End segment of a prosthetic hand's little finger. Datum: its joint, y toward the back of the finger, z toward the tip.
- Middle segment: fork 7 mm wide inside, with ears of 5.2 mm radius round the joint. A 2 mm pin is held in the ears, and the tip turns on it toward the palm by up to about 90°.
- A link 1.5 mm thick bends the tip. It turns on a 2 mm pin, 6 mm long, at y = 2.5, z = −4.3, and its line of force passes 3.8 mm from the joint when the finger is straight.
- A rubber cap is glued over the end from z = 9 to 18. It is 1.3 mm thick and 11.6 mm wide outside, and 11.6 mm deep at its root.
- The end presses on objects with up to 13 N.
- Used indoors; 20 a year.

13 N at 18 mm from the joint is 234 N mm, so the link loads its pin with about 62 N. The tongue is 6.4 mm wide, 0.3 mm clear of the fork on each side. The link's pin is 6 mm long. Less a 2.2 mm lane for the link, 3.8 mm of it bears in the tongue, and the pressure is about 8 MPa. Solid printed PETG is enough.

The piece is printed on its back, so the layers run along the finger and the press of the tip doesn't peel them. Beside the tongue the body is cut back to a 5.8 mm radius round the joint, 0.6 mm clear of the ears.

From z = 9 the body steps in by 1.3 mm to a domed core, and the cap's outside runs on flush from the plastic. The joint's hole is reamed to 2.07 mm to turn on its pin, and the link's to 1.98 mm to hold one.

The model, in CadQuery:

```python
"""Little fingertip."""

import math
import cadquery as cq

TIGHT = 1.98
FREE = 2.07
TIP_PIN = (5, -150)
MIDDLE_EAR_R = 5.2
TIP_DOME = ((0, 1), (0.48, 0.89), (0.83, 0.67), (1, 0.36))  # share of the height, and of the section
CAP_Z = 9
CAP_WALL = 1.3
LANE = 2.2
TIP = 18
TONGUE = 6.4
TIP_SECTION = (11.6, 5.4, 6.2, 4.2)  # width, depth toward the palm, depth toward the back, corner radius
EDGE = 0.4  # lead-in of the pin holes


def polar(radius, angle, about=(0, 0)):
    return about[0] - radius * math.sin(math.radians(angle)), about[1] + radius * math.cos(math.radians(angle))


def belt(*wheels):
    """The outline that runs counter-clockwise round circles (u, v, radius): a negative radius is a hollow, none a sharp corner."""
    wheels = [(*w, 0)[:3] for w in wheels]
    runs = []
    for (au, av, ra), (bu, bv, rb) in zip(wheels, wheels[1:] + wheels[:1]):
        angle = math.atan2(bv - av, bu - au) - math.acos((ra - rb) / math.hypot(bu - au, bv - av))
        u, v = math.cos(angle), math.sin(angle)
        runs.append(((au + ra * u, av + ra * v), (bu + rb * u, bv + rb * v)))
    outline = cq.Workplane("YZ").moveTo(*runs[0][0])
    for (_, end), (onward, _) in zip(runs, runs[1:] + runs[:1]):
        outline = outline.lineTo(*end)
        if math.dist(end, onward) > 1e-6:
            outline = outline.tangentArcPoint(onward, relative=False)
    return outline.close()


def section(z, width, y0, y1, radius):
    corners = [(-width / 2, y0, z), (width / 2, y0, z), (width / 2, y1, z), (-width / 2, y1, z)]
    wire = cq.Wire.makePolygon([cq.Vector(*c) for c in corners], close=True)
    return wire.fillet2D(radius, wire.Vertices())


def dome(z, width, y0, y1, radius, height):
    """Sections that close a fingertip."""
    y = (y0 + y1) / 2
    return [section(z + height * rise, width * f, y + (y0 - y) * f, y + (y1 - y) * f, radius * f) for rise, f in TIP_DOME]


def tip_end(inset):
    """The end of a finger, or the core that lies inset within its cap."""
    (width, volar, dorsal, radius), crown = TIP_SECTION, TIP / 5
    width, volar, dorsal, radius = width - 2 * inset, volar - inset, dorsal - inset, radius - inset
    end = (width - 1.2, 1 - volar, dorsal - 0.8, radius - 0.5)
    core = cq.Solid.makeLoft([section(CAP_Z, width, -volar, dorsal, radius), section(TIP - crown, *end)])
    crest = cq.Solid.makeLoft(dome(TIP - crown, *end, crown - inset))
    return cq.Workplane(obj=core).union(cq.Workplane(obj=crest))


link_pin = polar(*TIP_PIN)
width, volar, dorsal, radius = TIP_SECTION

tip = (
    cq.Workplane("XY", origin=(0, (dorsal - volar) / 2, -8))
    .rect(width, volar + dorsal)
    .extrude(CAP_Z + 8)
    .edges("|Z")
    .fillet(radius)
)
profile = belt((*link_pin, 2.3), (9, 3), (9, 30), (-9, 30), (-9, 7), (0, 0, 3.6))
tip = tip.intersect(profile.extrude(15, both=True))

# Cuts the root back to its tongue, clear of the fork before it
ear_r = MIDDLE_EAR_R + 0.2
shoulder = belt(
    (-10, -10), (10, -10), (10, ear_r - 3), (0, 0, ear_r + 0.4), (-10, ear_r + 2.6)
).extrude(10 - TONGUE / 2)
tip = tip.cut(shoulder.translate((TONGUE / 2, 0, 0))).cut(shoulder.translate((-10, 0, 0)))

tip = tip.union(tip_end(CAP_WALL))
tip = tip.cut(cq.Workplane("XY", origin=(0, 0, -10)).box(LANE, 20, 18.5, centered=(True, True, False)))

# Pin holes across the tongue, with a lead-in on the side where the pins go in
tongue_side = cq.Workplane("YZ", origin=(TONGUE / 2, 0, 0))
tip = tip.copyWorkplane(tongue_side).pushPoints([(0, 0)]).cskHole(FREE, FREE + 2 * EDGE, 90)
tip = tip.copyWorkplane(tongue_side).pushPoints([link_pin]).cskHole(TIGHT, TIGHT + 2 * EDGE, 90)

result = tip
```
